Design the shaft that joins a gear wheel to the propeller above it in a toy quadcopter. Zero is the underside of the wheel's hub; heights go up from there.

The plastic hub is 4 mm long with a 2.05 mm bore. Two oil-soaked bushes of 2 mm bore stand at 4.2 to 7.2 mm and 25.4 to 28.4 mm. The propeller's hexagonal socket, 1.74 mm across flats, runs from 37.1 to 43.1 mm. Its lower end opens as a cone, 2.05 mm wide at 37.1 mm and down to the flats 0.4 mm higher, and a round bore of at least 2.05 mm leads up to it from the propeller's foot at 29 mm. An M1 × 3 screw from above holds the propeller on; its head must seat on the shaft at 43.1 mm. Below the wheel there is a fixed stop at -1.8 mm.

It turns at up to 5,200 rpm with 4.8 mN m, 7 at the peak. The propeller pulls upward with 0.43 N, which the wheel's hub passes to the lower bush. The yearly need is 800,000.

At 800,000 a year a headed wire beats a turned bar: the 3.2 mm head would otherwise set the bar's size and waste over half the steel. C10C is made for heading.

The head, 0.8 mm thick, lies under the wheel's hub. Lift is thus carried by a shoulder and doesn't try to pull the shaft out of the plastic. A knurl of 2.14 mm sits 0.09 mm tight in the bore and takes the torque.

The running length is ground to 1.97 mm, for 0.03 mm of play in the bushes. The hexagon is 1.7 mm across flats, so its corners stay within the journal's size and the shaft passes up through both bushes. Cones at its foot and tip help the propeller on.

The M1 thread leaves 0.35 mm of steel at the flats. Even there, 7 mN m gives a shear stress under 10 MPa. The screw tightens against the shaft's end and not against the bushes, so the shaft stays free to turn.

The model, in FreeCAD:

```python
"""Rotor shaft. The underside of the wheel's hub is z = 0."""

import math
import FreeCAD as App
import Part
from FreeCAD import Vector

WHEEL_Z = 15.8
WHEEL_HUB_L = 4
JOURNAL_D, KNURL_D, SHAFT_HEAD_D, SHAFT_HEAD_T = 1.97, 2.14, 3.2, 0.8
SHAFT_TOP, HEX_AF, HEX_L = 58.9, 1.7, 6  # the propeller screw tightens on the shaft's end, so it can't take up the end play
TIP_D, SHAFT_LEAD = 1.6, 0.5  # cones at the tip and at the foot of the hexagon
THREAD_D, THREAD_PITCH, THREAD_L, TAP_DRILL_L = 1, 0.25, 3.3, 4.2


top = SHAFT_TOP - WHEEL_Z

head = Part.makeCylinder(SHAFT_HEAD_D / 2, SHAFT_HEAD_T, Vector(0, 0, -SHAFT_HEAD_T))
head = head.makeFillet(0.3, [e for e in head.Edges if e.BoundBox.ZMax < -SHAFT_HEAD_T / 2])
knurl = Part.makeCylinder(KNURL_D / 2, WHEEL_HUB_L - 0.4)  # knurled

hex_r = HEX_AF / 2 / math.cos(math.radians(30))
corners = [Vector(hex_r * math.cos(math.radians(60 * i)), hex_r * math.sin(math.radians(60 * i)), top - HEX_L) for i in range(6)]
hexagon = Part.Face(Part.makePolygon(corners + corners[:1])).extrude(Vector(0, 0, HEX_L))
tip = [Vector(TIP_D / 2, 0, top), Vector(TIP_D / 2 + SHAFT_LEAD, 0, top - 2 * SHAFT_LEAD), Vector(TIP_D, 0, top)]
hexagon = hexagon.cut(Part.Face(Part.makePolygon(tip + tip[:1])).revolve(Vector(0, 0, 0), Vector(0, 0, 1), 360))

journal = Part.makeCylinder(JOURNAL_D / 2, top - HEX_L)
foot = Part.makeCone(JOURNAL_D / 2, HEX_AF / 2 - 0.01, SHAFT_LEAD, Vector(0, 0, top - HEX_L))

shaft = head.fuse(knurl).fuse(journal).fuse(foot).fuse(hexagon).removeSplitter()
shaft = shaft.cut(Part.makeCylinder(THREAD_D / 2, THREAD_L, Vector(0, 0, top - THREAD_L)))  # M1
shaft = shaft.cut(Part.makeCylinder((THREAD_D - THREAD_PITCH) / 2, TAP_DRILL_L, Vector(0, 0, top - TAP_DRILL_L)))

result = shaft.removeSplitter()
Part.show(result)
```
